- Pan in which four ultrasonic heads turn disinfectant into mist, under a tank on a mobile robot. 1,000 a year.
- Datum: the robot's axis and the supporting ring's top, bore radius 133; x rearward.
- Six screws at radius 152, at 30, 90 and 150° either side of the front; four 11 mm driver ways at that radius, at 41 and 139°.
- Heads from below at (±28, ±28): 21.5 mm necks with O-rings, screws 22 mm either side along x, discs at z = -65. Liquid at z = -27.
- Fan below at (91, 0), 60 mm square, holes 50 apart; its air enters above the liquid, dry on 8° ramps.
- Float bracket at (-60, -90), seat z = -26, screws 6 mm either side along x.
- Overflow plug, 17.7 mm, at (62, -83). M8 level switch at (62, 83).
- Splash sleeve on screws at (-44, -52) and (44, 52), seat z = -51.
- Above: the tank, 200 N, at radius 143; foam gasket, bore 261.6 mm.

One polypropylene moulding resists the disinfectant and forms all seats in fixed relation, with no joint under the liquid except the sealed ones.

The pan is 69 mm deep with 3 mm walls and hangs by a flange of 162 mm radius. The tank stands on this flange close to the screws, so it is pressed more than bent. A low ring on the flange centres the gasket.

The fan blows up a chimney whose mouth is 10 mm above the datum, 37 mm over the liquid. An 8° ramp raises the liquid at its far edge by only (91 + 29) × tan 8° = 17 mm.

Round each head hole a cup, 25.5 mm wide, encloses the O-ring. A neck of 21.5 mm then squeezes a 2.5 mm ring by 20%, however flat the floor is. Bosses 10 mm long take the screws of heads and fan. A hollow pedestal carries the float's bracket, and two posts carry the sleeve. The overflow's seat is an 18.2 mm socket with a wide lead-in.

The model, in FreeCAD:

```python
"""Basin. The shallow pan in which the mist is made. Origin on the robot's axis at the pan's underside, 66 below the brief's datum"""

import math

import FreeCAD as App
import Part
from FreeCAD import Vector

DRAFT = 0.6  # degrees, in the overflow's socket and the holes of the sleeve's posts
WALL = 3  # of the mouldings
PILOT = {2.9: 2.3, 3.5: 2.8, 4.2: 3.3}  # for thread-forming screws


def polar(r, angle):
    """The point at radius r, so many degrees from the front toward the left."""
    return -r * math.cos(math.radians(angle)), -r * math.sin(math.radians(angle))


def both_sides(r, *angles):
    return [polar(r, side * angle) for angle in angles for side in (1, -1)]


def corners(dx, dy, x=0, y=0):
    return [(x + i * dx, y + j * dy) for i in (-1, 1) for j in (-1, 1)]


DRAIN_AT = (62, -83)
PILLAR_R = 152
PILLARS = both_sides(PILLAR_R, 30, 90, 150)
HOLD_DOWNS = both_sides(PILLAR_R, 41, 139)
DRIVER_WAY_D = 11
HOUSING_TOP = 648
BASIN_Z, BASIN_R, BASIN_FLANGE_R = 582, 131, 162
BASIN_H = HOUSING_TOP + WALL - BASIN_Z
HEADS_AT, HEAD_HOLE, HEAD_EAR, BASIN_BOSS = corners(28, 28), 22, 22, 10
HEAD_CUP_D = 25.5
HEAD_CUP_H = 5
FAN_X = 91
FAN_P = 50
FAN_BORE = 57
CHIMNEY_H = 76
LEVEL_AT, LEVEL_HOLE = (62, 83), 8.2
OUTLET_D = 18.2
OUTLET_L = 16
BAFFLE_Z = 15
BAFFLE_EAR = 68
BAFFLE_TURN = 40  # of its ears, away from the float
VALVE_AT = (-68, -90)
SHORT_ARM = 8
PIVOT = (VALVE_AT[0] + SHORT_ARM, VALVE_AT[1], 640)
PEDESTAL_H = 40
FORK_T = 1
FORK_W = 24
FORK_SCREW = 6
GASKET_R = (130.8, 140)
GASKET_T = 4


def tan(degrees):
    return math.tan(math.radians(degrees))


def outline(points):
    """A closed wire through the corners (u, v); a third number rounds that corner."""
    places = [Vector(p[0], p[1], 0) for p in points]
    turns = []
    for i, (u, v, *radius) in enumerate(points):
        p = places[i]
        if radius:
            r = radius[0]
            back = (places[i - 1] - p).normalize()
            ahead = (places[(i + 1) % len(places)] - p).normalize()
            half = back.getAngle(ahead) / 2
            reach = r / math.tan(half)
            middle = p + (back + ahead).normalize() * (r / math.sin(half) - r)
            turns.append([p + back * reach, middle, p + ahead * reach])
        else:
            turns.append([p])
    edges = []
    for i, turn in enumerate(turns):
        if len(turn) == 3:
            edges.append(Part.Arc(*turn).toShape())
        edges.append(Part.LineSegment(turn[-1], turns[(i + 1) % len(turns)][0]).toShape())
    return Part.Wire(edges)


def spun(*points):
    """A solid of revolution about z through the corners (r, z)."""
    profile = Part.Face(outline(points))
    profile.rotate(Vector(0, 0, 0), Vector(1, 0, 0), 90)
    return profile.revolve(Vector(0, 0, 0), Vector(0, 0, 1), 360)


def post(d, z0, z1, draft=0):
    """A round post, d across at z0, that narrows toward z1 by its draft."""
    height, base, axis = abs(z1 - z0), Vector(0, 0, z0), Vector(0, 0, z1 - z0)
    if draft:
        return Part.makeCone(d / 2, d / 2 - height * tan(draft), height, base, axis)
    return Part.makeCylinder(d / 2, height, base, axis)


def collet(r0, r1, z0, z1, draft=0):
    """A ring wall from r0 to r1 at z0, that thins toward z1 by its draft."""
    step = abs(z1 - z0) * tan(draft)
    return spun((r0, z0), (r1, z0), (r1 - step, z1), (r0 + step, z1))


def block(x0, x1, y0, y1, z0, z1, corner, draft):
    """A block that narrows upward by its draft."""
    sections = []
    for z in (z0, z1):
        step = (z - z0) * tan(draft)
        r = corner - step
        section = outline([
            (x0 + step, y0 + step, r),
            (x1 - step, y0 + step, r),
            (x1 - step, y1 - step, r),
            (x0 + step, y1 - step, r),
        ])
        section.translate(Vector(0, 0, z))
        sections.append(section)
    return Part.makeLoft(sections, True, True)


def placed(shape, places):
    """Copies of the shape, one at each place (x, y)."""
    return [shape.translated(Vector(x, y, 0)) for x, y in places]


# each head's two screws lie along x
HEAD_SCREWS = [(x + ear, y) for x, y in HEADS_AT for ear in (-HEAD_EAR, HEAD_EAR)]
FAN_SCREWS = corners(FAN_P / 2, FAN_P / 2, FAN_X)
BAFFLE_SCREWS = [polar(BAFFLE_EAR, angle - BAFFLE_TURN) for angle in (90, -90)]
FORK_SCREWS = [(PIVOT[0] - FORK_SCREW, PIVOT[1]), (PIVOT[0] + FORK_SCREW, PIVOT[1])]


def pedestal(inset):
    (x, y), half = PIVOT[:2], FORK_W / 2 + FORK_T - inset
    return block(x - half - 1, x + half + 1, y - half, y + half, 0, PEDESTAL_H - inset, 6 - inset, 1)


foot, flange = BASIN_R - BASIN_H * tan(1), BASIN_H - WALL
basin = spun(
    (0, 0),
    (foot, 0, 4.5),
    (BASIN_R, flange),
    (BASIN_FLANGE_R, flange),
    (BASIN_FLANGE_R, BASIN_H),
    (BASIN_R - WALL, BASIN_H, 1),
    (foot - WALL, WALL, 1.5),
    (0, WALL),
)
basin = basin.fuse(collet(GASKET_R[0] - 1.6, GASKET_R[0], BASIN_H, BASIN_H + GASKET_T - 1.5, 5))  # centres the gasket
basin = basin.cut(placed(post(5.2, flange, BASIN_H), PILLARS) + placed(post(DRIVER_WAY_D + 1, flange, BASIN_H), HOLD_DOWNS))

# air chimney, its mouth above the liquid
chimney = spun(
    (0, -BASIN_BOSS),
    (FAN_BORE / 2 + 2, -BASIN_BOSS),
    (FAN_BORE / 2 + 2.2, 0),
    (FAN_BORE / 2 + 2.2, WALL),
    (FAN_BORE / 2 + 1, CHIMNEY_H),
    (0, CHIMNEY_H),
)
basin = basin.fuse(placed(chimney, [(FAN_X, 0)]))
basin = basin.cut(placed(post(FAN_BORE, -BASIN_BOSS, CHIMNEY_H, 1), [(FAN_X, 0)]))

basin = basin.fuse(placed(post(7.4, WALL / 2, -BASIN_BOSS, 1), HEAD_SCREWS + FAN_SCREWS))
basin = basin.cut(placed(post(PILOT[3.5], -BASIN_BOSS, 0.5), HEAD_SCREWS + FAN_SCREWS))

cup = HEAD_CUP_D / 2
head_cup = spun(
    (cup, 0),
    (cup + 2.6, 0),
    (cup + 2.5, -HEAD_CUP_H),
    (cup + 0.6, -HEAD_CUP_H),
    (cup + 0.04, 1.2 - HEAD_CUP_H),
)
basin = basin.fuse(placed(head_cup, HEADS_AT))
basin = basin.cut(placed(post(HEAD_HOLE, 0, WALL), HEADS_AT))

# the standpipe's seat
basin = basin.fuse(placed(post(OUTLET_D + 4.6, 0, -OUTLET_L, 1), [DRAIN_AT]))
basin = basin.cut(placed(post(OUTLET_D, WALL, -OUTLET_L, DRAFT), [DRAIN_AT]))
basin = basin.cut(placed(post(OUTLET_D + 1.4, WALL, WALL - 2, 25), [DRAIN_AT]))

basin = basin.cut(placed(post(LEVEL_HOLE, 0, WALL), [LEVEL_AT]))

basin = basin.fuse(placed(post(7.4, WALL, BAFFLE_Z, 1), BAFFLE_SCREWS))
basin = basin.cut(placed(post(PILOT[3.5] + 0.1, BAFFLE_Z, WALL, DRAFT), BAFFLE_SCREWS))

basin = basin.fuse(pedestal(0))
basin = basin.cut(pedestal(2.5))
basin = basin.fuse(placed(post(6.4, PEDESTAL_H - 1, PEDESTAL_H - 12, 1), FORK_SCREWS))
basin = basin.cut(placed(post(PILOT[2.9], PEDESTAL_H, PEDESTAL_H - 10), FORK_SCREWS))

result = basin.removeSplitter()
Part.show(result)
```
